To hold a drone's folding arm firmly open or folded, a spring presses this part out of the arm's knuckle against a fixed ABS seat, whose two pairs of grooves will be cut to suit it, 8° beyond each end of the arm's travel. The knuckle's pocket is 6.6 mm deep, round at 8.5 mm with flats 6.5 mm apart, and has a 4 mm sleeve in its centre; the spring is 6.2 mm outside, 7.1 mm long when free, and gives 32 N at rest and 43 N at the crest. The seat's face lies 0.2 mm below the pocket's mouth and is at least 9.6 mm across. It should hold with about 0.1 N m and let go at about 0.2 N m, greased, for 240,000 pieces a year.

Two opposite teeth share the spring's force evenly and leave the disc square on its sleeve. Each is 1.2 mm high and rises over 18° of turn, a flank near 50° at the 3.15 mm mean radius. At rest 32 N then gives 32 x 3.15 x 1.2 = about 121 N mm before friction, close to the holding torque asked. The flanks are helical, so they bear along their whole length.

The 1 mm disc has two flats that key it to the pocket. A free spring stands 0.5 mm out of that pocket, and a disc alone would not yet be keyed when assembly starts. Two horns, 2 mm tall, reach past the spring into the pocket and guide the disc in. They also lengthen the key while the cam slides.

Acetal slides well on greased ABS. It is moulded in one shot, with teeth and horns both along the opening direction.

The model, in CadQuery:

```python
"""Hinge cam."""

import math
import cadquery as cq

PLAY = 0.2
CAM_R, CAM_FLAT, CAM_H, CAM_HORN = 4.2, 3.2, 1, 2
TOOTH_FROM, TOOTH_TO, CAM_RISE, CAM_RAMP, CAM_LAND = 2.3, 4, 1.2, 18, 12  # radii and height of a tooth; its flank and land in degrees
SLEEVE_D = 4
SPRING_OUTER = 6.2


def tan(degrees):
    return math.tan(math.radians(degrees))


def cam_teeth():
    """Two teeth with helical flanks, which bear along their whole length."""
    def section(r):
        tip, root = (r * tan(CAM_LAND / 2 + CAM_RAMP * rise / CAM_RISE) for rise in (0, CAM_RISE + 0.1))
        return cq.Wire.makePolygon(
            [cq.Vector(x, r, z) for x, z in [(-tip, -CAM_RISE), (tip, -CAM_RISE), (root, 0.1), (-root, 0.1)]],
            close=True,
        )
    tooth = cq.Solid.makeLoft([section(TOOTH_FROM - 0.5), section(TOOTH_TO + 0.5)], True)
    ring = cq.Workplane("XY", origin=(0, 0, -2)).circle(TOOTH_TO).circle(TOOTH_FROM).extrude(3)
    return cq.Workplane(obj=tooth).mirror("XZ", union=True).intersect(ring)


def cam_blank():
    """A disc with two flats, which key it to its knuckle."""
    height = CAM_H + CAM_HORN
    flats = cq.Workplane("XY").rect(2 * CAM_FLAT, 3 * CAM_R).extrude(height)
    return cq.Workplane("XY").circle(CAM_R).extrude(height).intersect(flats)


def make_hinge_cam():
    """Its horns lengthen the key, and enter the knuckle while the spring is still free."""
    top = cq.Workplane("XY", origin=(0, 0, CAM_H))
    return (
        cam_blank()
        .cut(top.circle((SPRING_OUTER + PLAY) / 2).extrude(CAM_HORN))
        .cut(top.rect(2 * CAM_R, 2 * 1.9).extrude(CAM_HORN))
        .union(cam_teeth())
        .cut(cq.Workplane("XY", origin=(0, 0, -CAM_RISE)).circle((SLEEVE_D + PLAY) / 2).extrude(CAM_RISE + CAM_H))
    )


result = make_hinge_cam()
```
